- Base of a small frame that carries hoses above a robot's forearm.
- Datum: the rear strut's axis; X forward, Y to the left.
- Two upright steel struts, Ø18, at X 0 and 125. Each ends in a Ø12 spigot 8 mm long, and is to be welded.
- Below is a flat cast pad from X −17 to 142 and Y −13 to 33, with M8 threads at (0, 22) and (125, 22).
- The hoses pull sideways with up to 100 N, at X 620 and 125 mm above the pad.
- The underside must sit flat, and the frame must come off with an ordinary hex key.
- Coolant mist. Quantity: 1,500 a year.

This is a flat 10 mm plate, 159 × 46 mm, laser cut to the pad's outline. The thickness follows from the spigots. They are 8 mm long, so each ends 2 mm short of the underside, and a weld there stays below the face that must sit flat. The holes for them are Ø12.3.

The side pull gives 100 × 0.125 = 12.5 Nm. Tipping over the near edge, 11 mm from the screws, this loads each M8 with 12.5 / 0.011 / 2 = 0.6 kN, which is little for that size. The pull also twists the foot with 100 × 0.5575 = 56 Nm, about 0.5 kN across each screw, which friction holds. Between strut and screw head 6.5 mm stays free for the key.

S235 welds well to the struts. The frame is plated after welding, so the cut edges are protected too.

CAD program (CadQuery, mm):

```python
"""Rod foot. The rear strut's axis, the brief's datum, is at x = -25, y = -60 here; the underside is at z = 0."""

import cadquery as cq

ROD_Y = -60
STRUTS_X = (-25, 100)
ROD_FOOT_X, ROD_FOOT_Y, ROD_FOOT_R = (-42, 117), (-73, -27), 6
ROD_FOOT_T, ROD_BOLTS, SPIGOT_D = 10, [(x, -38) for x in STRUTS_X], 12

result = (
    cq.Workplane("XY")
    .box(ROD_FOOT_X[1] - ROD_FOOT_X[0], ROD_FOOT_Y[1] - ROD_FOOT_Y[0], ROD_FOOT_T, centered=False)
    .translate((ROD_FOOT_X[0], ROD_FOOT_Y[0], 0))
    .edges("|Z")
    .fillet(ROD_FOOT_R)
)

round_holes = [(9, ROD_BOLTS), (SPIGOT_D + 0.3, [(x, ROD_Y) for x in STRUTS_X])]
for d, at in round_holes:
    result = result.cut(cq.Workplane("XY").pushPoints(at).circle(d / 2).extrude(ROD_FOOT_T))
```
